Needed: 8,000 a year, four to a robot, to carry the upper body over a laser scanner that looks out all round through a slit.

- Lower deck's top face is the datum; the upper deck's underside is 76 mm above it. Both decks are 3 mm steel with 6.6 mm holes.
- Positions from the robot's axis, front toward −y: (±100, −88) and (±120, 100) mm.
- The scanner's axis is at (0, −165), its beam 47.4 mm up. It needs a clear 240°, centred on the front. At the front pair this allows no more than 30 mm diameter.
- Load: about 30 kg above, payload included, braked at 1.5 m/s².
- The upper deck must lift off for service.

Four plain round pillars, 16 mm across and 76 mm long, do this. The scanner decides the shape: the edge of its 240° sweep passes 16.7 mm from the axis of each front pillar, so a radius of 8 mm leaves 8.7 mm clear, and a round bar needs no turning to the right angle.

The load is light. Each pillar carries about 30 × 9.81/4 = 74 N, which is under 1 MPa over the 173 mm² left beside an M6 thread. Braking pushes its top with 30 × 1.5/4 = 11 N; bent over 76 mm, that adds 11 × 76/394 = 2 MPa, so aluminium is ample.

The length matters more, since four unequal pillars would tilt the deck. Each is faced at both ends on the lathe and tapped M6, 16 mm deep. One screw through each deck holds it, and removing the upper four frees the body.

CAD program (build123d, mm):

```python
"""Slit pillar."""

import math
from build123d import *

WALL = 3
SKIRT_ROWS = [(228, 54), (234, 77), (239, 112), (243, 165), (245, 226)]
(HEM_R, HEM_Z), (RING_R, RING_Z) = SKIRT_ROWS[0], SKIRT_ROWS[-1]
BOBBIN = (15, 25)
SHEET = 3
PLATE_T = 8
CORE = {5: 4.2, 6: 5}
PLATE_Z = HEM_Z + WALL + BOBBIN[1]
PLATE_TOP = PLATE_Z + PLATE_T
BEAM = 20
ARM_X = 136
ARM = (30, 40)
BUSH = (14, 16, 12)
BUSH_FLANGE = (22, 1)
JOURNAL_PLAY = 0.05
END_PLAY = 0.5
SHOULDER_X, JOURNAL_X = (ARM_X + side * (ARM[0] / 2 + BUSH_FLANGE[1] + END_PLAY / 2) for side in (-1, 1))
ROD_D = 12
ROD_L = 150
SPRING_D = 30
SPRING_WIRE = 3
SEAT_D = 33
SEAT_T = 3
SEAT_SPIGOT = 8
SEAT_PIN = (8, 5)
BLOCK = (92, 56, 4)
SLEEVE = (8, BLOCK[2] + 0.1)
SLEEVE_FLANGE = (11, 1.5)
SLEEVE_L = SLEEVE[1] + SLEEVE_FLANGE[1]
SCAN_DECK_Z = 196
BODY_DECK_Z = 275
DOOR_DECK_Z = 560
SCAN_TOP = SCAN_DECK_Z + SHEET
DOOR_TOP = DOOR_DECK_Z + SHEET
PILLAR_D = 16
SPINDLE_D, SPINDLE_COLLAR, BEARING, BEARING_Z = 14, 20, (15, 32, 9), (4, 27)  # bearings 6002
BEARING_JOURNAL = BEARING[0] - 0.012
SPACER_D = 20
CLIP_D, CLIP_T, CLIP_Z = 12, 1.3, 36.2  # DIN 6799
HUB_D = 44
HUB_FLANGE = 70
HUB_FLANGE_Z = (19, 26)
STRIKER = (10, 20)
SHELF_Z = 610


def tan(angle):
    return math.tan(math.radians(angle))


def turned(*outline):
    """A solid of revolution about z through (radius, height) corners."""
    with BuildPart() as p:
        with BuildSketch(Plane.XZ):
            with BuildLine():
                Polyline(*outline, close=True)
            make_face()
        revolve()
    return p.part


FLIP = Rot(0, 180, 0)
LEAD_IN, TAP_DEPTH, DRILL_DEPTH = 0.5, 16, 20
PILLARS = {  # diameter, length, thread
    "Base pillar": (PILLAR_D, SCAN_DECK_Z - PLATE_TOP, 6), "Slit pillar": (PILLAR_D, BODY_DECK_Z - SCAN_TOP, 6), "Shelf prop": (PILLAR_D, SHELF_Z - DOOR_TOP, 5), "Stop rod": (ROD_D, ROD_L, 6),
}
STEPS = {
    "Pivot beam": [(BUSH[0] - JOURNAL_PLAY, -JOURNAL_X, -SHOULDER_X), (1.5 * BEAM, -SHOULDER_X, SHOULDER_X), (BUSH[0] - JOURNAL_PLAY, SHOULDER_X, JOURNAL_X)],
    "Contact sleeve": [(SLEEVE[0], 0, SLEEVE[1]), (SLEEVE_FLANGE[0], SLEEVE[1], SLEEVE_L)],
    "Striker": [(STRIKER[0], 0, STRIKER[1])],
    "Spring cap": [(SPRING_D - 2 * SPRING_WIRE - 0.5, -SEAT_SPIGOT, 0), (SEAT_D, 0, SEAT_T), (SEAT_PIN[0] - 0.2, SEAT_T, SEAT_T + SEAT_PIN[1])],
    "Door spindle": [(SPINDLE_COLLAR, 0, BEARING_Z[0]), (BEARING_JOURNAL, BEARING_Z[0], CLIP_Z), (CLIP_D, CLIP_Z, CLIP_Z + CLIP_T + 0.05), (SPINDLE_D, CLIP_Z + CLIP_T + 0.05, SHELF_Z - DOOR_TOP)],
    "Bearing spacer": [(SPACER_D, BEARING_Z[0] + BEARING[2], BEARING_Z[1])],
    "Door hub": [(HUB_D - 0.05, BEARING_Z[0], HUB_FLANGE_Z[0]), (HUB_FLANGE, *HUB_FLANGE_Z), (HUB_D - 0.05, HUB_FLANGE_Z[1], BEARING_Z[1] + BEARING[2])],
    **{name: [(d, 0, length)] for name, (d, length, _) in PILLARS.items()},
}
UP = (Align.CENTER, Align.CENTER, Align.MIN)
name = "Slit pillar"
bore = 0
thread = PILLARS["Slit pillar"][2]

steps = STEPS[name]
with BuildPart() as p:
    for d, z0, z1 in steps:
        with Locations((0, 0, z0)):
            Cylinder(d / 2, z1 - z0, align=UP)
    rims = p.edges().filter_by(GeomType.CIRCLE).group_by(Axis.Z)
    chamfer(rims[0] + rims[-1], LEAD_IN)
    if bore:
        Hole(bore / 2)
    if thread:
        r = CORE[thread] / 2
        with Locations(Pos(0, 0, steps[0][1]), Pos(0, 0, steps[-1][2]) * FLIP):
            add(turned((0, 0), (thread / 2, 0), (thread / 2, TAP_DEPTH), (r, TAP_DEPTH), (r, DRILL_DEPTH), (0, DRILL_DEPTH + r * tan(31))), mode=Mode.SUBTRACT)

result = p.part
```
